This is the rigid internal gear of a strain wave reducer; it turns with the output and carries 18 N m at each start, 35 N m at worst. Its partner is an elastic sleeve with 100 teeth of module 0.35 on a 35.1 mm pitch diameter, pushed out by 0.35 mm at two opposite places, and the output must gain two teeth per turn of the cam. With zero at the face that rests on a bearing ring, the sleeve's teeth reach from -1.1 to 5.9 mm; the bearing ring has a 38 mm bore 4.5 mm deep for centring and M3 threads at twelve places on a 44 mm circle; above, a cover bears at 6 mm, fits over the outside with a 50 mm bore, and has a recess 38.2 mm wide and 1.2 mm deep. Both faces are sealed by 38 x 0.6 O-rings, for which the bearing ring's bore and the cover's recess each open to 39.7 mm over the first 0.45 mm of depth, and 6,000 are made a year without a hob.

Two teeth more than the sleeve makes 102, on a pitch diameter of 35.1 + 2 × 0.35 = 35.8 mm. The teeth run straight through, so one broach cuts them all. Ductile iron bar broaches cleanly, and its graphite helps it run against a steel sleeve.

The gear is a 6 mm plate with a spigot on each side: 3 mm down into the bearing ring, 1 mm up into the cover's recess. They lengthen the teeth to 10 mm, past both ends of the sleeve's, and carry the O-rings. Between tooth roots and spigot 0.65 mm of wall is left, the thinnest wall on the part.

Pilots are 37.98 and 49.98 mm, 0.02 mm under their bores. They are ground last, on an arbor centred in the teeth, so the teeth run true to the bearing. Twelve plain 3.5 mm holes let the screws clamp the plate, and friction carries the torque.

The model, in CadQuery:

```python
"""Circular spline. Origin: the middle of the face that lies on the inner ring."""

from math import copysign, cos, radians, sin
import cadquery as cq

EDGE = 0.5
LEAD_IN = 0.3
PILOT_PLAY = 0.02
BOLT_HOLE_D = 3.5
OUTPUT_PCD, OUTPUT_PLACES = 44, 12
OUTPUT_CLOCK = 60
MODULE, PRESSURE_ANGLE = 0.35, 9  # at the pitch circle, where the hollow foot of a flank meets its round head
SPLINE_TEETH = 102
LIFT = MODULE
FLEX_PITCH_D = 35.1
SPLINE_PITCH_D, SPLINE_TIP_D, SPLINE_GAP_W = FLEX_PITCH_D + 2 * LIFT, 35.45, 0.47
SPLINE_FOOT, SPLINE_HEAD = (1, 24), (0.22, 72)
FIRST_SPLINE_GAP = -OUTPUT_CLOCK
SPLINE_D, SPLINE_H = 50, 6
SPIGOT_D, SPIGOT_H, COLLAR_H = 38, 3, 1


def chamfered(corners):
    """(radius, z) points of a turned contour from its corners: (diameter, z) or (diameter, z, chamfer)."""
    spots = [cq.Vector(corner[0] / 2, corner[1]) for corner in corners]
    points = []
    for k, (spot, corner) in enumerate(zip(spots, corners)):
        sides = (spots[k - 1], spots[(k + 1) % len(spots)])
        points += [spot + (side - spot).normalized() * corner[2] for side in sides] if corner[2:] else [spot]
    return [(point.x, point.y) for point in points]


def arc_point(spot, heading, radius, angle):
    """The point reached from spot on an arc that sets out at heading and turns by angle (degrees, left positive)."""
    r, start, end = copysign(radius, angle), radians(heading), radians(heading + angle)
    return spot[0] + r * (sin(end) - sin(start)), spot[1] + r * (cos(start) - cos(end))


def spline_gap(z):
    """The tangent arcs round a tooth gap that lies about x and opens inward, closed by a line inside the bore."""
    spot = (SPLINE_PITCH_D / 2, SPLINE_GAP_W / 2)
    (foot_r, foot_angle), (head_r, head_angle) = SPLINE_FOOT, SPLINE_HEAD
    foot_mid, foot_end = [arc_point(spot, -PRESSURE_ANGLE, foot_r, -a) for a in (foot_angle / 2, foot_angle)]
    head_mid, head_end = [arc_point(spot, 180 - PRESSURE_ANGLE, head_r, -a) for a in (head_angle / 2, head_angle)]

    def mirrored(point):
        return point[0], -point[1]

    return (
        cq.Workplane("XY", origin=(0, 0, z))
        .moveTo(*head_end)
        .threePointArc(head_mid, spot)
        .threePointArc(foot_mid, foot_end)
        .tangentArcPoint(mirrored(foot_end), relative=False)
        .threePointArc(mirrored(foot_mid), mirrored(spot))
        .threePointArc(mirrored(head_mid), mirrored(head_end))
        .close()
    )


spigot, rim, top = SPIGOT_D - PILOT_PLAY, SPLINE_D - PILOT_PLAY, SPLINE_H + COLLAR_H
gap = spline_gap(-SPIGOT_H).extrude(top + SPIGOT_H).val()
gaps = (
    cq.Workplane("XY")
    .polarArray(0, FIRST_SPLINE_GAP, 360, SPLINE_TEETH)
    .eachpoint(lambda loc: gap.moved(loc))
)
spline = (
    cq.Workplane("XZ")
    .polyline(chamfered([
        (SPLINE_TIP_D, -SPIGOT_H, LEAD_IN), (spigot, -SPIGOT_H, LEAD_IN), (spigot, 0), (rim, 0, LEAD_IN),
        (rim, SPLINE_H, EDGE), (spigot, SPLINE_H), (spigot, top, LEAD_IN), (SPLINE_TIP_D, top, LEAD_IN)]))
    .close()
    .revolve(360, (0, 0), (0, 1))
    .cut(gaps)
)
bolt_holes = (
    cq.Workplane("XY")
    .polarArray(OUTPUT_PCD / 2, 0, 360, OUTPUT_PLACES)
    .circle(BOLT_HOLE_D / 2)
    .extrude(SPLINE_H)
)

result = spline.cut(bolt_holes)
```
